- Insulating base for the fuses and contactors of a 104 V vehicle, on its metal floor.
- Datum: the base's centre; x forward, y across.
- Floor, 3 thick: M6 screws come up at x = ±44, y = ±190.
- Five devices with feet 5 thick, each on M5 screws at x = ±33: y = 175, 87, -7, -110 and -204.
- A small relay unit on M5 at x = -39, y = 105 and 157.
- Four M5 guard posts at x = ±42, y = ±235, with 10 of thread.
- Room: a metal wall at x = -60, rails at y = ±265.
- Devices weigh 1.65 kg; bumps of 3 g.
- No screw from above may touch the floor. Must not feed a fire.
- 20 a year.

The load is only 1.65 x 9.81 x 3 = 49 N, so insulation, fire and threads decide. A flame-retardant phenolic laminate insulates, stays flat when warm and takes threads directly, without inserts.

The thickness follows from the screws. At 12 mm, an M5 x 16 through a 5 mm foot gets 11 of thread and stops 1 short of the floor. An M6 x 14 from below, through 3 of floor, also gets 11.

The plan size is 106 x 490. That holds the outermost threads, at ±44 and ±235, with at least 6 of material beyond them, and leaves 7 to the rear wall and 20 to each rail.

It is sawn from strip and has twenty through threads, four M6 and sixteen M5, all square to the face. A jig places them.

The part in CadQuery (millimetres):

```python
"""Power base."""

import cadquery as cq

SIDES = (-1, 1)  # rear and front along x, right and left along y
POWER_BASE = (106, 490, 12)
POWER_BOLTS = [(a * 44, b * 190) for a in SIDES for b in SIDES]
FOOT = (80, 22, 5, 33)  # long, wide, thick, hole from the middle
FUSE_Y, PLUS_Y, FUSES_Y, RETURN_Y, MINUS_Y = 175, 87, -7, -110, -204
PRECHARGE_AT = (-39, 131)
PRECHARGE_SCREW_Y = 26
GUARD_POSTS = [(a * 42, b * 235) for a in SIDES for b in SIDES]

FOOT_HOLES = [(s * FOOT[3], y) for y in (FUSE_Y, PLUS_Y, FUSES_Y, RETURN_Y, MINUS_Y) for s in SIDES]
PRECHARGE_HOLES = [(PRECHARGE_AT[0], PRECHARGE_AT[1] + s * PRECHARGE_SCREW_Y) for s in SIDES]
POWER_TAPS = [(6, POWER_BOLTS), (5, FOOT_HOLES + PRECHARGE_HOLES + GUARD_POSTS)]

base = cq.Workplane("XY").box(*POWER_BASE, centered=(True, True, False))
for d, places in POWER_TAPS:
    base = base.cut(cq.Workplane("XY").pushPoints(places).circle(d / 2).extrude(POWER_BASE[2]))

result = base
```
